- One half of a powered ankle's housing, on the side of the wearer's other leg.
- Datum: ball screw's axis at ankle height; x to the heel, y outward from the joint plane, z up.
- Ankle shaft at x -7, z 0, in a bush 14 mm outside and 12 long, flange face at y 15. Angle sensor outside: 12 mm pilot, M2 at x -17.5 and 3.5.
- Screw's thrust block: z 17 to 35, reaching y 22.5; 4 mm dowel at (-5.5, 24), countersunk M4 from outside at (-15, 24) and (4, 24).
- Slider shoe: 16 mm track between 1 mm hard strips, centred at z 83.7, out to y 22.5. It pushes 0.75 kN fore and aft.
- A link swings behind the screw, y 11.6 to 18.6.
- Top at z 138: M6 at x ±18, y 18; 3 mm dowel at x 0, y 20.7. A belt passes above z 125 at the rear.
- Motor case on a ledge at z 103, M4 at (32, 8).
- The foot's rocker turns with the ankle shaft: hub to y 14.9, cheeks to y 23.5.
- M3 screws from the other half at x ±12, z 116, reaching y 6.
- Cable clips outside: M4 at x 13.5, z 58 and 98.
- 130 N m every stride. Dry room; 5 yearly.

The inside is a set of pockets at different depths, all open toward the joint plane, so I mill it from solid 7075-T6. The side is 24 mm deep and slopes out to 30 mm at the fork, to hold the full 12 mm bush.

The track's pocket is 18.2 mm wide: 16 mm, two 1 mm strips and two 0.1 mm bond lines. Outside it I leave 1.5 mm of closed wall. A window 13 mm wide would show the slider, but it would be a finger trap: a finger fits in, and the slider's shoe would shear past the window's ends with about 3 kN. Even a 4 mm slot won't do, as ISO 13857 wants 2 mm from its outer face to the shoe, and the wall gives 1.5 mm. The other half has such a window, 13 x 43 mm and centred at z 77, and I ask its designer to close it too. Two posts at the joint plane take the screws from the other half, and their flat undersides stop the slider.

Each stride pulls on the back. I bevel it at only 20 degrees to keep a wall outside the link's pocket, and cut a 3.2 mm radius relief, 1 mm deep, into the sharp corner above the ledge. The rear M6 thread starts 13 mm lower than the front one, below the belt.

The part in CadQuery (millimetres):

```python
"""Inner ankle half."""

import math
import cadquery as cq

ANKLE = (-7, 0)
FIT = 0.04
PRESS = 0.02
LEAD_IN = 0.5
PITCH = {2: 0.4, 2.5: 0.45, 3: 0.5, 4: 0.7, 5: 0.8, 6: 1, 8: 1.25}
CLEAR = {2: 2.4, 2.5: 2.9, 3: 3.4, 4: 4.5, 5: 5.5, 6: 6.6, 8: 9}
SUNK = 2.24  # ISO 10642 head across, in diameters
POINT = 140  # drill point
FOUR_HOLE = 36
PYRAMID_FLANGE = 4
ANKLE_BUSH = (12, 20, 12)
BUSH_WALL = 1
SHELL_FRONT, SHELL_REAR, SHELL_BACK, SHELL_TOP, LEDGE = -25, 24, 43, 138, 103
SHELL_Y, FORK_Y, FORK_R, FORK_SLOPE = 24, 30, 16, (49, 31)
SHELL_BEVEL = 20  # the angle of the bevelled back, which leaves a wall outside the link's pocket
RELIEF_R, RELIEF_DEPTH = 3.2, 1  # rounds the corner over the ledge, which every stride pulls open
POSTS, POST_D, BLOCK_SCREWS = [(-12, 116), (12, 116)], 6.4, [(-15, 24), (4, 24)]
STEP_Y, PULLEY_Y, WALL_Y, GROOVE_Y, TRACK_Y, HOLLOW_Y = 13.5, 17.5, 19, 22.5, 22.5, 22  # depths of the steps inside
BOSS_Y, BOSS_R, WALL_BOTTOM = 16, 11, 12
TRACK_W, TRACK_MIDDLE, TRACK_R, LINER, BOND = 16, 83.7, 3.2, (71, 3.4, 1), 0.1  # the width between the liners; their length, width and thickness; their bond line
UPPER_STOP = POSTS[0][1] - POST_D / 2
STOP_REAR = 18.5
BELT_WAY, BELT_WAY_DEPTH, SHANK_ROOM = [(10, STEP_Y), (10, 16), (SHELL_REAR, 13.8), (SHELL_REAR, STEP_Y)], 13, 7  # 1.4 clear of the belt's back
TOP_SCREWS = [(-FOUR_HOLE / 2, SHELL_TOP, 20), (FOUR_HOLE / 2, SHELL_TOP - BELT_WAY_DEPTH, 35)]  # x, where the thread starts, and length: the rear pair grips below the belt
TOP_T, TOP_DOWELS = 5, [(0, -20.7), (0, 20.7)]
CASE_SCREWS = [(32, -8), (32, 8)]
ENCODER_SCREWS = [(-17.5, 0), (3.5, 0)]
CLIP_SCREWS = [(13.5, 58), (13.5, 98)]
ENCODER_PILOT = 12
BLOCK_BOTTOM = 17
BLOCK_TOP = 35
BLOCK_DOWEL = (-5.5, 24)
OUT = (0, -1, 0)
IN = (0, 1, 0)
UP = (0, 0, 1)


def polar(r, angle):
    """A point of the side view, at an angle from straight up toward the heel."""
    return r * math.sin(math.radians(angle)), r * math.cos(math.radians(angle))


def tangent(r, point, turn, centre=(0, 0)):
    """Where a line from the point touches the circle."""
    x, z = point[0] - centre[0], point[1] - centre[1]
    dx, dz = polar(r, math.degrees(math.atan2(x, z) + turn * math.acos(r / math.hypot(x, z))))
    return centre[0] + dx, centre[1] + dz


def across(y, spots):
    return [(x, y, z) for x, z in spots]


def level(z, spots):
    return [(x, y, z) for x, y in spots]


def outline(plane, *corners):
    """A polygon whose corners are (x, y), or (x, y, radius) if they are rounded."""
    points, runs = [cq.Vector(*c[:2]) for c in corners], []
    for k, corner in enumerate(corners):
        p, run = points[k], [points[k]]
        if len(corner) > 2:
            r = corner[2]
            a, b = (points[k - 1] - p).normalized(), (points[(k + 1) % len(points)] - p).normalized()
            half = a.getAngle(b) / 2
            run = [p + a * (r / math.tan(half)), p + (a + b).normalized() * (r * (1 / math.sin(half) - 1)), p + b * (r / math.tan(half))]
        runs.append([q.toTuple()[:2] for q in run])
    last = runs[0][0]
    sketch = cq.Workplane(plane).moveTo(*last)
    for run in runs:
        if math.dist(last, run[0]) > 1e-6:
            sketch = sketch.lineTo(*run[0])
        if len(run) > 1:
            sketch = sketch.threePointArc(run[1], run[2])
        last = run[-1]
    return sketch.close()


def prism(y, *corners):
    """An outline of the side view, from the middle plane to y."""
    return outline("XZ", *corners).extrude(-y)


def pocket(y, centre, width, height, r):
    """A rounded rectangle of the side view, from the middle plane to y."""
    return cq.Workplane("XZ").center(*centre).rect(width, height).extrude(-y).edges("|Y").fillet(r)


def revolved(*profile):
    """A solid of revolution about z, from (radius, z) corners."""
    return outline("XZ", *profile).revolve(360, (0, 0, 0), (0, 1, 0))


def drill_tip(d, depth):
    return [(d / 2, -depth), (0, -depth - d / 2 / math.tan(math.radians(POINT / 2)))]


def drilled(d, depth):
    return cq.Workplane("XY").circle(d / 2).extrude(-depth)


def seat(d, depth, lead_in=LEAD_IN):
    """A bore with a lead-in."""
    return revolved((0, 0), (d / 2 + lead_in, 0), (d / 2, -lead_in), (d / 2, -depth), (0, -depth))


def dowel_hole(d, depth):
    return revolved((0, 0), (d / 2 + 0.3, 0), (d / 2, -0.3), *drill_tip(d, depth))


def tapped(size, engaged):
    """A blind thread for a screw that goes in so far: the tap passes the screw's tip, and the drill the tap's."""
    pitch = PITCH[size]
    thread = engaged + 1.6 * pitch
    return revolved((0, 0), (size / 2, 0), (size / 2, -thread), ((size - pitch) / 2, -thread), *drill_tip(size - pitch, thread + 1.7 * pitch))


def countersunk(size, depth):
    r, head = CLEAR[size] / 2, SUNK * size / 2
    return revolved((0, 0), (head, 0), (r, r - head), (r, -depth), (0, -depth))


def cut_holes(body, hole, way, points):
    """Cuts the hole at each point of a face that looks that way."""
    for p in points:
        body = body.cut(hole.val().moved(cq.Location(cq.Plane(origin=p, normal=way))))
    return body


ANKLE_SEAT = SHELL_TOP + TOP_T


def shell_bevel_plane(sign):
    """The plane that falls away toward the heel from the shell's rear edge."""
    angle = math.radians(SHELL_BEVEL)
    return cq.Plane(origin=(SHELL_REAR, sign * SHELL_Y, 0), xDir=(0, 0, -1), normal=(math.sin(angle), sign * math.cos(angle), 0))


def fork_corner(brow, nape):
    """Where the two lines that touch the fork's round end meet below it."""
    (x0, z0), (x1, z1) = tangent(FORK_R, nape, 1, ANKLE), tangent(FORK_R, brow, -1, ANKLE)
    x, z = (x0 + x1) / 2 - ANKLE[0], (z0 + z1) / 2 - ANKLE[1]
    k = FORK_R**2 / (x**2 + z**2)
    return ANKLE[0] + k * x, ANKLE[1] + k * z


def ankle_half(sign):
    """The half of the ankle's housing on that side, with the holes that both halves have."""
    way, inward, brow, nape = (0, sign, 0), (0, -sign, 0), (SHELL_FRONT, 24), (12, 13)
    front, under_ledge, over_posts, track = SHELL_FRONT + 3, LEDGE - 8, UPPER_STOP + POST_D, TRACK_W / 2 + LINER[2] + BOND
    mouth = [(50, -20), (-35, -20), (-35, BLOCK_TOP + FIT), (front, BLOCK_TOP + FIT)]
    ledge = [(50, LEDGE + 5), (50, LEDGE), (SHELL_REAR - 2, LEDGE), (SHELL_REAR - 2, under_ledge)]

    half = prism(sign * FORK_Y, (SHELL_FRONT, SHELL_TOP), (SHELL_REAR, SHELL_TOP), (SHELL_REAR, LEDGE), (SHELL_BACK, LEDGE), (SHELL_BACK, 58, 8), (32, 44, 10), (29, 28, 6), (*nape, 8),
                 (*fork_corner(brow, nape), FORK_R), (*brow, 60))

    # the side steps out to the fork
    half = half.cut(
        outline("YZ", (sign * FORK_Y, FORK_SLOPE[1]), (sign * SHELL_Y, FORK_SLOPE[0]), (sign * SHELL_Y, SHELL_TOP), (sign * FORK_Y, SHELL_TOP))
        .extrude(SHELL_BACK, both=True)
    )
    half = half.cut(cq.Workplane(shell_bevel_plane(sign)).rect(400, 200).extrude(50))

    # relief behind the belt case's square edge
    half = half.cut(
        cq.Workplane("XZ")
        .center(SHELL_REAR + RELIEF_R - RELIEF_DEPTH, LEDGE + RELIEF_R - RELIEF_DEPTH)
        .circle(RELIEF_R)
        .extrude(-sign * FORK_Y)
    )

    # the room inside, in steps; the two posts are flat underneath, where the carrier lands on them
    room = prism(sign * STEP_Y, *mouth, (front, UPPER_STOP, 3.2), (-track, UPPER_STOP), (-track, over_posts), (front, over_posts, 3.2), (front, SHELL_TOP + 5), (50, SHELL_TOP + 5), *ledge,
                 (38.5, under_ledge, 3.2), (38.5, 40))
    post = prism(sign * STEP_Y, (track, UPPER_STOP), (STOP_REAR, UPPER_STOP), (STOP_REAR, over_posts, 3), (track, over_posts))
    half = half.cut(room.cut(post))

    # chamber of the screw's pulley
    neck = [(track, LEDGE), (track, 121, 3), (13, 123, 3.2), (13, SHELL_TOP + 5)]
    half = half.cut(prism(sign * PULLEY_Y, *[(-x, *rest) for x, *rest in neck], *neck[::-1]))

    # the link swings here, under the boss for the rear M6
    half = half.cut(prism(sign * WALL_Y, *mouth, (front, UPPER_STOP, 3.2), (13, UPPER_STOP, 3.2), (13, LEDGE + 2, 6), ledge[-1], (29.5, under_ledge, 3.2), (29.5, 52, 10), (37, 36)))

    # the rocker's cheeks swing here
    a, b = ANKLE[0] - BOSS_R, ANKLE[0] + BOSS_R
    half = half.cut(prism(sign * SHELL_Y, *mouth[:2], (-35, WALL_BOTTOM), (a, WALL_BOTTOM, 3.2), (a, ANKLE[1]), (b, ANKLE[1]), (b, WALL_BOTTOM, 3.2), (50, WALL_BOTTOM)))

    # boss around the ankle's bush, rooted in the fork
    boss_plane = cq.Plane(origin=(ANKLE[0], sign * BOSS_Y, ANKLE[1]), xDir=(0, 0, -1), normal=way)
    half = half.union(cq.Workplane(boss_plane).circle(BOSS_R).extrude(SHELL_Y + 2 - BOSS_Y))

    # groove for the thrust block's tongue
    half = half.cut(prism(sign * GROOVE_Y, (-35, BLOCK_BOTTOM), (15, BLOCK_BOTTOM, 3.2), (15, BLOCK_TOP + FIT, 3.2), (-35, BLOCK_TOP + FIT)))

    # the shoe's track, whose round corners keep the liners in place; its floor stays whole, to keep fingers out
    half = half.cut(pocket(sign * TRACK_Y, (0, TRACK_MIDDLE), 2 * track, LINER[0] + 2 * TRACK_R + 0.4, TRACK_R))

    # lightening pockets
    half = half.cut(pocket(sign * HOLLOW_Y, (-16.8, 74), 9.4, 68, 4))
    half = half.cut(pocket(sign * HOLLOW_Y, (17.5, 79), 8, 28, 3.2))

    # way for the belt, with a notch for the rear screw's shank
    top = cq.Plane(origin=(0, 0, SHELL_TOP), xDir=(1, 0, 0), normal=UP)
    half = half.cut(outline(top, *[(x, sign * y) for x, y in BELT_WAY]).extrude(-BELT_WAY_DEPTH))
    half = half.cut(
        cq.Workplane(top)
        .center(FOUR_HOLE / 2, sign * STEP_Y)
        .slot2D(2 * (FOUR_HOLE / 2 - STEP_Y) + SHANK_ROOM, SHANK_ROOM, 90)
        .extrude(-BELT_WAY_DEPTH)
    )

    half = cut_holes(half, seat(ANKLE_BUSH[0] + 2 * BUSH_WALL, ANKLE_BUSH[2]), inward, across(sign * BOSS_Y, [ANKLE]))
    half = cut_holes(half, countersunk(4, FORK_Y - GROOVE_Y), way, across(sign * FORK_Y, BLOCK_SCREWS))
    # lines up the block, and through it both halves
    half = cut_holes(half, dowel_hole(4 + 0.02, 5), inward, across(sign * GROOVE_Y, [BLOCK_DOWEL]))
    for x, start, length in TOP_SCREWS:
        half = cut_holes(half, tapped(6, length - PYRAMID_FLANGE - ANKLE_SEAT + start), UP, [(x, sign * FOUR_HOLE / 2, start)])
    half = cut_holes(half, dowel_hole(3 - PRESS, 7), UP, level(SHELL_TOP, [p for p in TOP_DOWELS if p[1] * sign > 0]))
    # M4 through
    half = cut_holes(half, drilled(4, LEDGE - under_ledge), UP, level(LEDGE, [p for p in CASE_SCREWS if p[1] * sign > 0]))
    return half


half = ankle_half(1)
half = cut_holes(half, tapped(3, 30 - SHELL_Y), OUT, across(0, POSTS))
# the encoder looks at the shaft's magnet
half = cut_holes(half, drilled(ENCODER_PILOT, 2), IN, across(FORK_Y, [ANKLE]))
half = cut_holes(half, tapped(2, 3), IN, across(FORK_Y, ENCODER_SCREWS))
# M4 through
half = cut_holes(half, drilled(4, SHELL_Y - WALL_Y), IN, across(SHELL_Y, CLIP_SCREWS))

result = half
```
